A small gear motor hangs under the deck of a hobby robot car, held on each side by one of these parts; 80,000 are needed a year, and customers fit them at home. Taking the middle between the gear motor's two mounting holes as datum, the holes lie 8.75 mm above and below it and take M3 screws, and the deck's underside is 11.5 mm above it, with a deck 2 mm thick and a slot of 12.3 × 2.8 mm straight over the holes, which on the outer side is a notch open to the deck's edge. The part goes in from above and must carry 0.6 N of hanging weight and half of the motor's 80 N mm stall torque, and it must let the gear motor be pushed up against the deck before the screws are tightened.

The part is flat, so I laser-cut it from 2.5 mm acrylic sheet, which leaves 0.3 mm of play in the slot. It is a T. The stem is 12 mm wide and hangs through the deck. The head is 16.5 mm wide and 6 mm high, and rests on the deck with 1.75 mm on each side.

The shoulder sits 13.5 mm above the datum, level with the deck's top. The stem ends 13.5 mm below the datum, which leaves 2.95 mm of acrylic under the lower hole. Both holes are 3.6 mm, so an M3 screw leaves room to set the gear motor against the deck.

Half the stall torque is 40 N mm. The stem is weakest between the reliefs under the head, where it is 11 mm wide and its section modulus is about 50 mm³, so the stress is 0.8 MPa. The corners at the top of the head and the foot of the stem are rounded to 2 mm. If the inner corners under the head were sharp, a hard knock would start a crack there. So each has a round relief of 1 mm diameter, centred on the corner, which still leaves 1.75 mm of the head on the deck at each side. A plain fillet won't do, as the slot's edge is only 0.15 mm from the stem and the head would ride up on it.

The model, in CadQuery:

```python
"""Motor tab. Origin between its two holes; the head rests on the deck."""

import cadquery as cq

DECK_T = 2
TAB_T, TAB_STEM_W, TAB_STEM_END, TAB_HEAD_W, TAB_HEAD_H, TAB_R = 2.5, 12, 13.5, 16.5, 6, 2
TAB_HOLE_D = 3.6  # ISO 273 coarse, so that the gearbox is set against the deck before its screws are tightened
TAB_RELIEF_D = 1  # keeps the corners under the head from cracking; a fillet would ride up on the slot's edge
CASE_H = 23
MOUNT_PITCH = 17.5

shoulder = CASE_H / 2 + DECK_T
stem = cq.Workplane("XY", origin=(0, -TAB_STEM_END, 0)).box(
    TAB_STEM_W, TAB_STEM_END + shoulder, TAB_T, centered=(True, False, True)
)
head = cq.Workplane("XY", origin=(0, shoulder, 0)).box(
    TAB_HEAD_W, TAB_HEAD_H, TAB_T, centered=(True, False, True)
)
tab = (
    stem.union(head)
    .edges("|Z")
    .edges("<Y or >Y")
    .fillet(TAB_R)
    .faces(">Z")
    .workplane(origin=(0, 0, 0))
    .rarray(1, MOUNT_PITCH, 1, 2)
    .hole(TAB_HOLE_D)
    .pushPoints([(-TAB_STEM_W / 2, shoulder), (TAB_STEM_W / 2, shoulder)])
    .hole(TAB_RELIEF_D)
)

result = tab
```
